The front of our lift-top desk needs an apron that hangs from the lid, hides the tray and gives the user something to lift by. The lid is an 18 mm board, 1,640 mm long, and the apron is glued square under it, flush with its front edge. The lid's underside has five 8 mm dowel holes for it, 12 mm deep and 9 mm behind that edge: one at mid-length, the others 380 and 760 mm to either side. Taking the lid's underside as datum, the tray's bottom is 122 mm lower, and the apron should end level with it. The tray floor's front edge is 20 mm behind the lid's front edge, and the apron swings past it.

No handle may show from outside. Hand force is up to about 75 N, anywhere along the middle. When the desk is shut and used as a table, up to 1,000 N can land at the middle of this edge, with support only at the ends, 1,604 mm apart. Indoor use, 4,000 a year.

The apron is a beam as well as a cover, so it is solid ash with the grain along its length: 18 mm thick, 122 mm deep and 1,640 mm long. That leaves 2 mm to the tray floor.

The grip is a 45° bevel cut 12 mm deep into the lower inside edge, about 1.4 m long. With the 2 mm gap it opens 14 mm for fingertips at the bottom, and from outside nothing shows. A lip remains, 5 mm thick at its lower edge.

At mid-span, where the bevel and the middle dowel hole both take wood away, the modulus is about 32,600 mm³. A 1,000 N load there makes 401 N m, or 12 MPa, low for ash even without help from the lid. Five 8 mm dowel holes, 20 mm deep in the top edge at 380 mm pitch, locate it for gluing. The outer edges are eased 1 mm.

CAD program (OpenSCAD, mm):

```openscad
/*
Apron, as it hangs from the shut lid.

z = 0 is its lower edge, and the lid's underside lies at z = 122. x runs outward from its inner face.
*/

$fn = 96;

LENGTH = 1640;
EDGE_H = 140;
BOARD = 18;
EASE = 1;
// 45 degree finger bevel inside the apron; its vee lies just off the edge
RELIEF = 12;
RELIEF_L = 1400;
RELIEF_OUT = 1;
END_H = EDGE_H - BOARD;
DOWEL_D = 8;
DOWEL_IN_EDGE = 20;
APRON_DOWEL_Y = [-760 : 380 : 760];

eps = 0.01;

relief_h = 2 * (RELIEF + RELIEF_OUT);

module relief() {
    depth = RELIEF + RELIEF_OUT / 2;
    hull()
        for (y = [-RELIEF_L / 2, RELIEF_L / 2])
            translate([-eps, y, -RELIEF_OUT])
                rotate([0, 90, 0])
                    cylinder(h = depth + eps, r1 = relief_h / 2 + eps, r2 = relief_h / 2 - depth);
}

// board with the edges of its outer face eased
module board() {
    hull() {
        translate([0, -LENGTH / 2, 0])
            cube([BOARD - EASE, LENGTH, END_H]);
        translate([0, -LENGTH / 2 + EASE, EASE])
            cube([BOARD, LENGTH - 2 * EASE, END_H - 2 * EASE]);
    }
}

module apron() {
    difference() {
        board();
        relief();
        for (y = APRON_DOWEL_Y)
            translate([BOARD / 2, y, END_H - DOWEL_IN_EDGE])
                cylinder(h = DOWEL_IN_EDGE + eps, d = DOWEL_D);
    }
}

apron();
```
